A robot's 8 mm plastic platform is bent across its width, because its two driven wheels push up outside the load. This part stiffens it from below, along the wheel axle. Measure from the platform's underside, the middle of its width and the line of screws.

- Platform: four M4 screws from above at 35 and 100 mm each side of the middle, reaching 12 mm below the underside.
- Bending: 8.5 N m at 60 mm from the middle, up to 6.8 N m at the middle.
- Room: 5.5 mm from the screw line toward the motors, 10 mm toward the cell holders, 240 mm long, 48 mm deep.
- Leads cross at the middle, their bundle centred 10 mm down: eleven thin wires and a serial lead, whose 9.7 x 8.7 mm plug must pass too.
- Ten a year, used indoors.

Depth gives stiffness, and the room is narrow but deep, so this is a bar on edge: PVC, 10 mm thick, 30 mm deep and 234 mm long. One lower edge has an 8 mm bevel. Taken alone, the section sees 8.5 N m x 16.5 mm / 16,900 mm⁴ = 8 MPa, low for PVC.

The cable slot is 24 x 12 mm, so the serial plug goes through. It sits high, where the leads run. That leaves 14 mm of rib below it and 4 mm above, backed by the platform; stress there stays under 9 MPa.

The screws go straight into the top edge. Threads 14 mm deep in 17 mm holes take their 12 mm with room for the tap, and leave 3 mm of wall each side. The outline and slot are routed with the bar lying flat; the edge holes are then drilled and tapped in a jig.

The part in build123d (millimetres):

```python
"""Rib. Stiffens the deck along the drive axle. Its top edge lies on z = 0."""

from build123d import *

PITCH = {2: 0.4, 3: 0.5, 4: 0.7}
RIB_L = 234
RIB_T = 10
RIB_H = 30
RIB_BEVEL = 8
RIB_SCREWS = (-100, -35, 35, 100)
RIB_THREAD, RIB_DRILL = 14, 17  # depth of the M4 threads and of their holes
RIB_SLOT, RIB_SLOT_DROP = (24, 12), 10  # cable way
HIGH = (Align.CENTER, Align.CENTER, Align.MAX)

with BuildPart() as rib:
    Box(RIB_T, RIB_L, RIB_H, align=HIGH)
    chamfer(rib.edges().filter_by(Axis.Y).group_by(Axis.Z)[0].sort_by(Axis.X)[-1], RIB_BEVEL)
    with BuildSketch(Plane.YZ):
        with Locations((0, -RIB_SLOT_DROP)):
            SlotOverall(*RIB_SLOT)
    extrude(amount=RIB_T, both=True, mode=Mode.SUBTRACT)
    with Locations(*[(0, y, 0) for y in RIB_SCREWS]):
        Cylinder(4 / 2, RIB_THREAD, align=HIGH, mode=Mode.SUBTRACT)
        Cylinder((4 - PITCH[4]) / 2, RIB_DRILL, align=HIGH, mode=Mode.SUBTRACT)

result = rib.part
```
